A gantry's cross beam rests on two carriages, with one of these brackets on each. Datum: centre of the carriage's top face; x along its travel, z up; mm.

- Carriage face 98 × 90, M5 threads at x ±42.5 and ±10, y ±38.5; two 5 mm dowels at x 0, y ±30, standing 4 high.
- Beam: 45 high, its flat back in the plane x 33.5, from z 33 to 78. M5 slot nuts sit at z 39.5 and 71.5, at any y.
- On one carriage the beam starts at y -45; on the other it ends at y 15. The same bracket must suit both.
- One bracket also locates the beam lengthwise, with a 5 mm dowel at y 0, z 55.5.
- Another unit passes 2.5 mm beside the carriage: stay within y ±45.
- The beam's own carriage, with its plate, runs over the foot at x -30.5 to 3.5, from z 10.5 up. Stop blocks under the beam reach back to x 26.5 and, with their screws, down to z 17.5.
- The bracket must carry the beam's weight while it is screwed on; a fitter steadies it.
- Worst load: 110 N down and 12 N m tipping toward -x, taken at the beam's back. 200 a year.

An angle does the job: a foot on the carriage and a wall behind the beam. It is sawn from heavy 6061-T6 angle, milled on its faces and anodised, so that wall and foot are square.

Foot and wall are 9.5 mm thick and 90 mm wide. The foot can't be thicker: the beam's carriage clears it by 1 mm. A tipping moment of 12 N m gives 12,000 / (90 × 9.5² / 6) = 9 MPa, so stiffness matters more than strength. Below the beam the wall is 13.5 mm thick; the extra 4 mm forms a ledge at z 33 that carries the beam's weight during assembly.

The foot's screws use x -42.5 and 10, because the wall stands over the pair at +42.5. Three columns of beam screws, at y -35, 0 and 35, suit both ends: where the beam stops at y 15, the first two are used. Counterbores 5.2 mm deep sink the heads. The foot has no screw holes beyond its four: a further pair at x -35, y ±30 would meet no thread in the carriage and hold nothing.

CAD program (CadQuery, mm):

```python
"""Beam bracket. Stands on the middle of an X carriage's face."""

import cadquery as cq

CLEAR = {3: 3.4, 4: 4.5, 5: 5.5}
CBORE_D, CBORE_DEPTH = 9.5, 5.2  # for ISO 4762 M5
LEAD_IN = 0.5
DOWEL_D = 5
DOWEL_SEAT = DOWEL_D - 0.02  # where an m6 dowel is pressed in
WIDTH = 45
SIDE = WIDTH / 2
FOOT_SLOT_Y = 16
CAR_L = 98
CAR_W = 90
MOUNT_X = 42.5
MOUNT_X_INNER = 10
MOUNT_Y = 38.5
DOWEL_Y = 30
BRACKET_T, BRACKET_BACK, BRACKET_H = 9.5, 43, 78
BRACKET_FACE = BRACKET_BACK - BRACKET_T
LEDGE, LEDGE_Z, BRACKET_ROOT_R = 4, BRACKET_H - WIDTH, 3  # the beam lies on this ledge
BEAM_SCREWS_Y = (-35, 0, 35)
BRACKET_SCREWS = [(x, s * MOUNT_Y) for x in (-MOUNT_X, MOUNT_X_INNER) for s in (-1, 1)]
BRACKET_OUTLINE = [(-CAR_L / 2, 0), (BRACKET_BACK, 0), (BRACKET_BACK, BRACKET_H), (BRACKET_FACE, BRACKET_H), (BRACKET_FACE, LEDGE_Z),
                   (BRACKET_FACE - LEDGE, LEDGE_Z), (BRACKET_FACE - LEDGE, BRACKET_T), (-CAR_L / 2, BRACKET_T)]

foot_top = cq.Workplane("XY", origin=(0, 0, BRACKET_T))
beam_back = cq.Workplane("YZ", origin=(BRACKET_BACK, 0, LEDGE_Z + SIDE))

result = (
    cq.Workplane("XZ")
    .polyline(BRACKET_OUTLINE)
    .close()
    .extrude(CAR_W / 2, both=True)
    .edges(cq.selectors.NearestToPointSelector((BRACKET_FACE - LEDGE, 0, BRACKET_T)))
    .fillet(BRACKET_ROOT_R)
    # foot
    .copyWorkplane(foot_top)
    .pushPoints(BRACKET_SCREWS)
    .cboreHole(CLEAR[5], CBORE_D, CBORE_DEPTH)
    .faces("<Z")
    .workplane(origin=(0, 0, 0))
    .pushPoints([(0, s * DOWEL_Y) for s in (-1, 1)])
    .cskHole(DOWEL_D, DOWEL_D + 2 * LEAD_IN, 90)
    # upright
    .copyWorkplane(beam_back)
    .cskHole(DOWEL_SEAT, DOWEL_SEAT + 2 * LEAD_IN, 90)
    .copyWorkplane(beam_back)
    .pushPoints([(y, s * FOOT_SLOT_Y) for y in BEAM_SCREWS_Y for s in (-1, 1)])
    .cboreHole(CLEAR[5], CBORE_D, CBORE_DEPTH)
)
```
